We need the ring that closes the powder chamber of a dental air polisher and holds its window. It is opened for every fill, by fingers in wet gloves.

Measure z from the chamber's centre, upwards. The bowl has an M46 × 1.5 male thread from z 3 to its rim at 8.5, and a 48 mm shoulder at z 0.5. On the rim lies a soft O-ring, 40 mm bore and 3 mm cord, to be squeezed to 2.5 mm. Above it comes the window's flange, 44.2 mm across, from z 11 to 13, then a 0.5 mm gasket to be squeezed to 0.45. Inside the O-ring a lip under the flange, 39.6 mm across, lands on the rim and limits the O-ring's squeeze. The window's body, 37 mm across, rises through the ring.

Window and O-ring must stay in the ring when it is off. Pressure lifts the window with about 1,250 N on test. It may see 135 °C steam. Keep it light; 3,000 a year.

Aluminium 6061, turned and threaded, keeps the ring light; anodising protects the thread that is used at every fill.

The inside follows the stack. A shoulder at z 13.45 presses the gasket to 0.45 mm, and the opening is 37.6 mm, leaving 0.3 mm round the window. Just behind the thread, from z 8 to 11, is a groove 46.4 mm across. The O-ring, 46 mm outside, springs into it behind thread crests of about 44.5 mm. The window's flange passes those crests but can't pass the O-ring, so everything lifts off together.

About 4.6 mm of thread engages, three turns. At 1,250 N its shear is 1,250 / 325 mm² = 3.8 MPa.

For wet gloves the ring swells to 52 mm and has 24 flutes, 0.6 mm deep at the widest place. They are straight and upright, so one 5 mm cutter makes them all, and 2.4 mm of wall remains between flute and thread.

The part in FreeCAD (millimetres):

```python
"""Cap ring."""

import math

import FreeCAD as App
import Part
from FreeCAD import Vector

LEAD = 0.3
RIM = 8.5
CAP_THREAD = 46
CAP_PITCH = 1.5
CAP_CORD = 3
CAP_SQUEEZED = 2.5
CAP_GROOVE_D = 46.4
CAP_D, CAP_WAIST, CAP_FOOT_D, CAP_FOOT, CAP_TOP, WINDOW_D = 52, 7.5, 49.4, 1.1, 18, 37.6
CAP_SIDE_R, CAP_TOP_R = 15.5, 12
CAP_FLUTES, CAP_FLUTE_D, CAP_FLUTE_DEPTH = 24, 5, 0.6
DOME_WALL = 2
GASKET_SQUEEZED = 0.45
CAP_CORE_D, DOME_AT = CAP_THREAD - CAP_PITCH, RIM + CAP_SQUEEZED
CAP_SHOULDER = DOME_AT + DOME_WALL + GASKET_SQUEEZED


def bulge(start, end, radius):
    """The arc of the given radius that bows away from the axis."""
    chord = end - start
    sag = radius - math.sqrt(radius**2 - (chord.Length / 2) ** 2)
    outward = Vector(chord.z, 0, -chord.x).normalize()
    return Part.Arc(start, (start + end) * 0.5 + outward * sag, end).toShape()


def half_section(rows):
    """The face between an outline and the axis."""
    foot, top = Vector(0, 0, rows[0][1]), Vector(0, 0, rows[-1][1])
    at = Vector(rows[0][0] / 2, 0, rows[0][1])
    edges = [Part.makeLine(foot, at)]
    for d, z, *radius in rows[1:]:
        to = Vector(d / 2, 0, z)
        if radius:
            edges.append(bulge(at, to, radius[0]))
        else:
            edges.append(Part.makeLine(at, to))
        at = to
    edges += [Part.makeLine(at, top), Part.makeLine(top, foot)]
    return Part.Face(Part.Wire(edges))


def turn(outline, bore=None):
    """Revolves the outline about z, and takes the bore out of it."""
    body = half_section(outline).revolve(Vector(0, 0, 0), Vector(0, 0, 1), 360)
    if bore:
        body = body.cut(half_section(bore).revolve(Vector(0, 0, 0), Vector(0, 0, 1), 360))
    return body


CAP_OUT = [(CAP_FOOT_D, CAP_FOOT), (CAP_D, CAP_WAIST, CAP_SIDE_R), (WINDOW_D + 0.8, CAP_TOP, CAP_TOP_R)]
CAP_GROOVE_AT = DOME_AT - CAP_CORD
CAP_BORE = [(CAP_THREAD + 0.6, CAP_FOOT), (CAP_THREAD, CAP_FOOT + LEAD), (CAP_THREAD, CAP_GROOVE_AT), (CAP_GROOVE_D, CAP_GROOVE_AT), (CAP_GROOVE_D, DOME_AT),
            (CAP_CORE_D, DOME_AT), (CAP_CORE_D, CAP_SHOULDER), (WINDOW_D, CAP_SHOULDER), (WINDOW_D, CAP_TOP)]
CAP_FLUTE_R = (CAP_D + CAP_FLUTE_D) / 2 - CAP_FLUTE_DEPTH

flute = Part.makeCylinder(CAP_FLUTE_D / 2, CAP_TOP, Vector(CAP_FLUTE_R, 0, 0))
flutes = [
    flute.rotated(Vector(0, 0, 0), Vector(0, 0, 1), i * 360 / CAP_FLUTES)
    for i in range(CAP_FLUTES)
]
ring = turn(CAP_OUT, CAP_BORE).cut(flutes)

result = ring
Part.show(result)
```
